A toy's tail is trimmed with contrasting studs, and this one is for the seat near the tip: a round pad about 4 mm across with a 1.6 mm hole at its centre, right through the wall of an ABS shell, which is about 1.8 mm thick there. It should look like a rivet, must not stand more than 1.5 mm off the pad, and has to stay on when a child picks at it with 5 N. The toy has one on each side of its tail, so 400,000 are needed a year.

A separate black moulding gives a clean colour edge that paint on so small a spot would not. ABS is the choice because the tail is ABS too, and a solvent cement welds the two.

The crown is 2.9 mm across, which leaves a narrow rim of the pad showing all round. It rises about 1.3 mm, with a ring and a pip to suggest a rivet. All of it draws straight out of the mould.

A peg of 1.45 mm goes 1.4 mm into the 1.6 mm hole, so 0.15 mm on the diameter is left for cement, and a small chamfer starts it. Without the chamfer, the joint area round the peg is about π × 1.45 × 1.2 = 5.5 mm², so a straight pull of 5 N loads it with only 0.9 MPa. A fingernail under the rim tips the stud about its far edge, which doubles the pull on the peg to 10 N, or 1.8 MPa. The cement joint still needs a pull test, since a loose stud is a small part.

CAD program (FreeCAD, mm):

```python
"""Small stud."""

import FreeCAD as App
import Part
from FreeCAD import Vector

CEMENT = 0.15
STUDS = [(23.2, 30.9, 5, 6.8), (22.3, 39.4, 3.9, 5.3), (20.7, 46.6, 2.9, 3.8)]  # x, z, diameter, how far out its seat is
STUD_H = 1.15
STUD_PEG = 1.6

d = STUDS[2][2]

crown = [(d / 2, STUD_H * 0.5), (d * 0.36, STUD_H * 0.9), (d * 0.27, STUD_H * 0.9), (d * 0.22, STUD_H * 0.75), (d * 0.13, STUD_H * 1.1), (0, STUD_H * 1.15)]
tip = (STUD_PEG - CEMENT) / 2
lead = 0.2
peg = [(0, -1.4), (tip - lead, -1.4), (tip, -1.4 + lead), (tip, 0)]

corners = [Vector(r, 0, z) for r, z in peg + [(d / 2, 0)] + crown]
outline = Part.Face(Part.makePolygon(corners + corners[:1]))

result = outline.revolve(Vector(0, 0, 0), Vector(0, 0, 1), 360)
Part.show(result)
```
